- On the nose of an outdoor robot, a dome camera watches the ground just ahead. This part holds it and shades it from above.
- Datum: the nose's upright front shield, and the level top edges of two cheeks that stand out from it.
- Cheeks: 3 mm thick, outer faces 38 mm each side of the centre line, top edges reaching 45 mm ahead of the shield. The shield rises 34 mm above them.
- Camera: base 52 wide, 44 deep and 14 mm high, centred 39 mm ahead of the shield. It hangs down, and has two M3 threads in its top, 36 mm apart across the robot.
- The camera's lead enters the shield 8 mm below the cheeks' top edges and should be covered.
- Room ahead: 80 mm from the shield, so that the bumper, far below, touches first.
- Load: 130 g, times five over a kerb, so 6.4 N.
- 60 a year; sun, sand, rain.

With 6.4 N to carry, the load decides little. Cover and easy joining do, so the visor is a folded strip of 2 mm 5052-H32, welded to the cheeks and coated with the nose.

The brim lies on the cheeks' top edges and ends 63 mm ahead of the shield. The camera's base ends at 61 mm, so all of it is under cover. At 80 mm, the strip is 2 mm wider than the cheeks on each side, which gives the weld a ledge.

Fourteen millimetres before the shield, the strip turns up by 28 mm and then back to the shield. This step covers the gap where the lead runs, and its folds stiffen the brim's rear edge.

Two 3.4 mm holes let the camera be screwed on from above. The upright part also has a slot, 60 × 4 mm. Both folds have a 2 mm inside radius.

The part in FreeCAD (millimetres):

```python
"""Visor. The shield's front face lies at y = -259 and the cheeks' top edges at z = 490; ahead is -y."""

import math
import FreeCAD as App
import Part
from FreeCAD import Vector

DOWN = Vector(0, 0, -1)
LEFT = Vector(1, 0, 0)
AFT = Vector(0, 1, 0)
SIDES = (-1, 1)
CLEAR = {3: 3.4, 4: 4.5, 5: 5.5, 6: 6.6, 8: 9}
BEND_R = {2: 2, 3: 4, 4: 5, 5: 7, 6: 12}  # inside radius by sheet thickness
SKIN = 2
SHEET = 3
AXLE_PITCH = 235
BULKHEAD_T = 12
END_GAP = 15
END_Y = AXLE_PITCH + BULKHEAD_T / 2 + END_GAP
NOSE_Y, NOSE_X = -END_Y - SHEET, 38
VISOR, VISOR_SLOT_Z = [(-322, 492), (-273, 492), (-273, 520), (NOSE_Y, 520)], 504
DOME_Y = -298
DOME_PITCH = 36


def outline(points, x):
    """A closed outline through corners (y, z) or (y, z, radius)."""
    corners = [Vector(x, p[0], p[1]) for p in points]
    bends = []
    for i, corner in enumerate(corners):
        if len(points[i]) == 2:
            bends.append((corner, None, corner))
            continue
        radius = points[i][2]
        back = (corners[i - 1] - corner).normalize()
        ahead = (corners[(i + 1) % len(corners)] - corner).normalize()
        half = back.getAngle(ahead) / 2
        start = corner + back * (radius / math.tan(half))
        middle = corner + (back + ahead).normalize() * (radius / math.sin(half) - radius)
        end = corner + ahead * (radius / math.tan(half))
        bends.append((start, middle, end))
    edges = []
    last = bends[-1][2]
    for start, middle, end in bends:
        edges.append(Part.LineSegment(last, start).toShape())
        if middle is not None:
            edges.append(Part.Arc(start, middle, end).toShape())
        last = end
    return Part.Face(Part.Wire(edges))


def slot(x, y, z, radius):
    """Two round ends at -x and x and the tangents between them."""
    a, b = Vector(-x, y, z - radius), Vector(x, y, z - radius)
    c, d = Vector(x, y, z + radius), Vector(-x, y, z + radius)
    return Part.Face(Part.Wire([
        Part.LineSegment(a, b).toShape(),
        Part.Arc(b, Vector(x + radius, y, z), c).toShape(),
        Part.LineSegment(c, d).toShape(),
        Part.Arc(d, Vector(-x - radius, y, z), a).toShape(),
    ]))


(tip_y, floor_z), (bend_y, _), (_, top_z), _ = VISOR
inside = BEND_R[SKIN]
outside = inside + SKIN

section = outline([
    (NOSE_Y, top_z),
    (bend_y, top_z, outside),
    (bend_y, floor_z, inside),
    (tip_y, floor_z),
    (tip_y, floor_z - SKIN),
    (bend_y + SKIN, floor_z - SKIN, outside),
    (bend_y + SKIN, top_z - SKIN, inside),
    (NOSE_Y, top_z - SKIN),
], -NOSE_X - 2)
visor = section.extrude(LEFT * (2 * (NOSE_X + 2)))

for s in SIDES:
    visor = visor.cut(Part.makeCylinder(CLEAR[3] / 2, SKIN, Vector(s * DOME_PITCH / 2, DOME_Y, floor_z), DOWN))
visor = visor.cut(slot(28, bend_y - SKIN, VISOR_SLOT_Z, 2).extrude(AFT * (2 * SKIN)))

result = visor
Part.show(result)
```
